Soft-serve ice cream leaves a freezer's clear plastic head through an upright bore of 22 mm and should fall into the cup as a ribbed rope. The part that shapes it sits in the mouth of that bore. Measured from the head's flat underside, a shut-off piston comes down to 9.5 mm above it, an M4 set screw enters from the side at 4.5 mm above with its tip 10 mm from the bore's axis, and the cup's rim waits 18 mm below. Knobs beside it reach 9 mm below the underside, and the ice cream must not touch them. It is pushed with up to 50 kPa, at about −6 °C. The part is washed daily, touches food, and is needed 200 times a year.

Food-grade acetal suits this: it stays tough in the cold, takes up hardly any water and won't scratch the clear head. At 200 a year I turn the outside from rod and broach the star, which saves a mould.

A spigot of 21.9 mm diameter and 9 mm length enters the bore and stops 0.5 mm short of the piston, so little ice cream is left between them. A 26 mm collar seats on the underside. The tip hangs 12 mm down, 3 mm below the knobs and 6 mm above the cup's rim.

The star has six points, 17 mm across the tips and 10.4 mm across the roots, cut straight through.

The set screw stands in a groove 4.2 mm wide with a 20 mm root. At 50 kPa the push is at most 0.05 × 377 = 19 N, so the groove only has to catch the screw. It leaves 1.5 mm of wall at the star's tips, as little as at the nozzle's lower end.

CAD program (FreeCAD, mm):

```python
"""Star nozzle. A set screw in its groove holds it against the push of the ice cream."""

import math
import FreeCAD as App
import Part
from FreeCAD import Vector

UP = Vector(0, 0, 1)
PISTON_D = 22
SPIGOT_L, SPIGOT_GROOVE, NOZZLE_L = 9, (4.2, 20), 12  # of the star nozzle; width and root diameter; its tip hangs lower than the knobs


def polar(r, angle):
    return r * math.cos(math.radians(angle)), r * math.sin(math.radians(angle))


def outline(points):
    """A polygon with sharp corners."""
    return Part.Face(Part.makePolygon(points + points[:1]))


def profile(*points):
    """The half section (radius, z) of a round piece."""
    return outline([Vector(x, 0, z) for x, z in points])


def span(size, centre=0):
    return centre - size / 2, centre + size / 2


STAR = [polar(8.5 if k % 2 else 5.2, 30 * k) for k in range(12)]

r, root, (low, high) = PISTON_D / 2 - 0.05, SPIGOT_GROOVE[1] / 2, span(SPIGOT_GROOVE[0], SPIGOT_L / 2)
piece = profile((0, -NOZZLE_L), (10, -NOZZLE_L), (13, 3 - NOZZLE_L), (13, 0), (r, 0), (r, low), (root, low), (root, high), (r, high), (r, SPIGOT_L - 0.5), (r - 0.5, SPIGOT_L), (0, SPIGOT_L)).revolve(Vector(0, 0, 0), UP, 360)
star = outline([Vector(x, y, -NOZZLE_L) for x, y in STAR]).extrude(UP * (SPIGOT_L + NOZZLE_L))

result = piece.cut(star)
Part.show(result)
```
